Behind the pivot of a delivery robot's front wheel arm, a block must anchor the leaf spring between two upright plates that stand 46 mm apart. Taking the pivot's axis as zero, the spring lies flat 22 mm up, from 54 to 22 mm behind, held by two M6 screws 44 mm behind and 20 mm apart; two M8 cap screws, 65 mm long, run crosswise through the block, 31 mm behind at 3 mm above and 32 mm behind at 16 mm below, and on through the 10 mm inner plate into threads that take 18 mm of them, and the outer plate has one M6 screw 30 mm behind and 31 mm below. At full bump the spring's clamp is levered up with 1.6 kN at its front edge; the arm's hub turns within a 20.5 mm radius, spray and salt reach the block, and left and right sides together need 300 a year.

The clamp pivots on its rear edge, 10 mm behind the screws, so 1.6 kN at its front edge, 32 mm away, becomes 5.1 kN, or 2.6 kN in each M6. Threads 12 mm deep in 6061 carry that, and aluminium keeps the block light. It is milled from bar and painted.

Seen from the side it is a hook. The top is 32 mm long, to support the whole clamped length. Below, it narrows to a leg about 20 mm wide, which is all the cross screws need. Its front face stands 22 mm behind the pivot, 1.5 mm clear of the turning hub.

The M8 heads sink 9 mm, so the outer plate can lie flat on the block. From under the heads it is 37 mm to the inner plate, and with that plate's 10 mm the screws reach 18 mm into their threads. Both ends have these recesses, and both have the M6 thread for the outer plate, so one piece serves left and right.

The model, in OpenSCAD:

```openscad
// Spring seat.

$fn = 96;

FRONT_AXLE = [-135, 140];  // y, z of the two cross axles
REAR_AXLE = [135, 128];
RAKE = atan2(FRONT_AXLE.y - REAR_AXLE.y, REAR_AXLE.x - FRONT_AXLE.x);
SIDES = [1, -1];
CHEEK_GAP = 46;
BLOCK_BOLTS = [for (s = SIDES, v = [17, -2]) [s * 31, v]];
SEAT_X = [-54, -22];
SEAT_SCREW = [-30, -31];
SEAT_LEAF_X = -44;
LEAF_Y = 22;
FRONT_LEAF_HOLES = [for (s = SIDES) [SEAT_LEAF_X, s * 10]];
M6_PITCH = 1;
M8_CLEAR = 9;
eps = 0.01;

function turned(p, degrees) = [
    p.x * cos(degrees) - p.y * sin(degrees),
    p.x * sin(degrees) + p.y * cos(degrees)
];

function unit(v) = v / norm(v);

// The arc that rounds corner p between its neighbours a and b.
function corner(a, p, b, r, steps = 24) =
    let (
        u = unit(a - p),
        v = unit(b - p),
        half = acos(u * v) / 2,
        centre = p + unit(u + v) * r / sin(half),
        start = p + u * r / tan(half) - centre,
        from = atan2(start.y, start.x),
        sweep = sign(u.y * v.x - u.x * v.y) * (180 - 2 * half)
    )
    [for (i = [0 : steps]) centre + r * [cos(from + sweep * i / steps), sin(from + sweep * i / steps)]];

// A closed polygon with rounded corners.
module outline(points, radii) {
    n = len(points);
    polygon([
        for (i = [0 : n - 1])
            each corner(points[(i + n - 1) % n], points[i], points[(i + 1) % n], radii[i])
    ]);
}

module drill(d, depth) {
    translate([0, 0, -depth])
        cylinder(d = d, h = depth + eps);
}

// A blind thread, drilled three pitches deeper.
module tap(d, depth, pitch) {
    drill(d, depth);
    drill(d - pitch, depth + 3 * pitch);
}

// Both cheek faces, z pointing out of the part.
module cheeks() {
    for (s = SIDES)
        rotate([s > 0 ? 0 : 180, 0, 0])
            translate([0, 0, CHEEK_GAP / 2])
                children();
}

// the threads beyond the inner plate, turned by the rake: the rear pair, which takes this part's M8 screws
MOUNT_BOLTS = [for (p = BLOCK_BOLTS) if (p.x < 0) turned([p.x, -p.y], -RAKE)];
SEAT_BORE = 9;

difference() {
    linear_extrude(CHEEK_GAP, center = true)
        outline(
            [[SEAT_X[1], LEAF_Y], [SEAT_X[0], LEAF_Y], [SEAT_X[0], 0], [-42, -12], [-40, -39], [SEAT_X[1], -39]],
            [1, 1, 6, 12, 7, 6]
        );

    for (p = MOUNT_BOLTS)
        translate(p) {
            translate([0, 0, CHEEK_GAP / 2])
                drill(M8_CLEAR, CHEEK_GAP);
            cheeks() drill(14, SEAT_BORE);
        }

    translate(SEAT_SCREW)
        cheeks() tap(6, 13, M6_PITCH);

    for (p = FRONT_LEAF_HOLES)
        translate([p[0], LEAF_Y, p[1]])
            rotate([-90, 0, 0])
                tap(6, 12, M6_PITCH);
}
```
